- One of two upright plates that hold a quadcopter's nose camera between them and let the pilot set its tilt.
- Datum: the tilt axis, mm.
- The plate stands between two decks 35 mm apart; the lower one is 13.5 mm below the axis. The lower deck, 3 mm thick, can be slotted right below the axis, and the upper one, 2 mm thick, 10 mm behind it.
- The camera is 19 mm wide. Each side has two M2 threads, 4.5 mm deep: one on the axis, one 6 mm from it, straight below when the camera looks level.
- Tilt: level to at least 35 degrees up, set by hand, with stops. It must hold against vibration up to 310 Hz.
- M2 x 6 screws with 0.5 mm spring washers are in stock.
- 4,000 a year.

Both tilt stops and the clamp come from one cut: an arc slot of 6 mm radius round the 2.2 mm pivot hole. It runs through 40 degrees and is 2.2 mm wide, so the second screw stops at its ends and clamps the camera anywhere between.

I take 2.5 mm phenolic laminate. With the washer, an M2 x 6 screw then has 3 mm left in the camera's thread. The plate is routed flat.

A 5 mm tab at the bottom and another at the top drop into the decks, so the plate needs no brackets or screws of its own. Small round reliefs beside each tab let its shoulders sit flat, and chamfered tips help it find the slot. The plate is 26.5 mm long and reaches 10.5 mm ahead of the axis, with rounded front corners. A window near the top saves mass.

The part in CadQuery (millimetres):

```python
"""Camera plate. Drawn flat: x runs towards the tail, y upward. The tilt axis is at (-96, 30.5), not at the origin."""

import math
import cadquery as cq

DECK_T = 3
TOP_T = 2
CHEEK_T = 2.5
STANDOFF_H = 35
ARM_TOP = 14  # the lower deck's underside, above the ground
DECK_TOP = ARM_TOP + DECK_T
TOP_Z = DECK_TOP + STANDOFF_H
M2_HOLE = 2.2
RELIEF_R = 0.85  # radius of the round reliefs beside each tab
CAMERA_Y = -96
CAMERA_Z = 30.5
TILT_MAX = 40
LOCK_R = 6  # a second screw runs in a curved slot this far below the pivot
CHEEK_BACK, CHEEK_FRONT = -80, -106.5
CHEEK_WINDOW = [(-84, 39, 1.5), (-84, 48, 1.5), (-97, 48, 1.5), (-101.5, 42, 1.5)]
TAB_L = 5
TAB_LEAD = 0.6
TOP_TAB_Y = -86


def outline(corners):
    """A closed wire from corners (x, y, radius): straight edges, each corner rounded to its radius."""
    points, arcs = [cq.Vector(x, y) for x, y, _ in corners], []
    for k, (corner, (_, _, radius)) in enumerate(zip(points, corners)):
        back, on = (points[k - 1] - corner).normalized(), (points[(k + 1) % len(points)] - corner).normalized()
        half = back.getAngle(on) / 2
        reach = radius / math.tan(half)
        arcs.append((corner + back * reach, corner + (back + on).normalized() * (radius / math.sin(half) - radius), corner + on * reach))
    wire = cq.Workplane("XY").moveTo(arcs[-1][2].x, arcs[-1][2].y)
    for start, middle, end in arcs:
        wire = wire.lineTo(start.x, start.y).threePointArc((middle.x, middle.y), (end.x, end.y))
    return wire.close()


def pair(x, y):
    return [(x, y), (-x, y)]


def around_pivot(radius, angle):
    a = math.radians(angle)
    return (CAMERA_Y + radius * math.cos(a), CAMERA_Z + radius * math.sin(a))


edge = [(CHEEK_BACK, DECK_TOP, 0.5), (CHEEK_BACK, TOP_Z, 0.5), (CHEEK_FRONT + 7, TOP_Z, 8), (CHEEK_FRONT, TOP_Z - 9, 10), (CHEEK_FRONT, DECK_TOP + 6, 10), (CHEEK_FRONT + 2, DECK_TOP, 0.5)]
plate = outline(edge).extrude(CHEEK_T)
for y, z, high in ((TOP_TAB_Y, TOP_Z, TOP_T), (CAMERA_Y, DECK_TOP, DECK_T)):
    at_tab = cq.Workplane("XY", origin=(y, z, 0))
    plate = plate.union(at_tab.rect(TAB_L, 2 * high).extrude(CHEEK_T))
    # lets the shoulder seat
    plate = plate.cut(at_tab.pushPoints(pair(TAB_L / 2 + RELIEF_R, 0)).circle(RELIEF_R).extrude(CHEEK_T))
plate = plate.edges("|Z and (<Y or >Y)").chamfer(TAB_LEAD)
plate = plate.cut(outline(CHEEK_WINDOW).extrude(CHEEK_T))

inner, outer = LOCK_R - M2_HOLE / 2, LOCK_R + M2_HOLE / 2
first, middle, last = 270 - TILT_MAX, 270 - TILT_MAX / 2, 270
track = (
    cq.Workplane("XY")
    .moveTo(*around_pivot(inner, first))
    .threePointArc(around_pivot(inner, middle), around_pivot(inner, last))
    .tangentArcPoint(around_pivot(outer, last), relative=False)
    .threePointArc(around_pivot(outer, middle), around_pivot(outer, first))
    .tangentArcPoint(around_pivot(inner, first), relative=False)
    .close()
    .extrude(CHEEK_T)
)
pivot = cq.Workplane("XY").center(CAMERA_Y, CAMERA_Z).circle(M2_HOLE / 2).extrude(CHEEK_T)

result = plate.cut(track).cut(pivot)
```
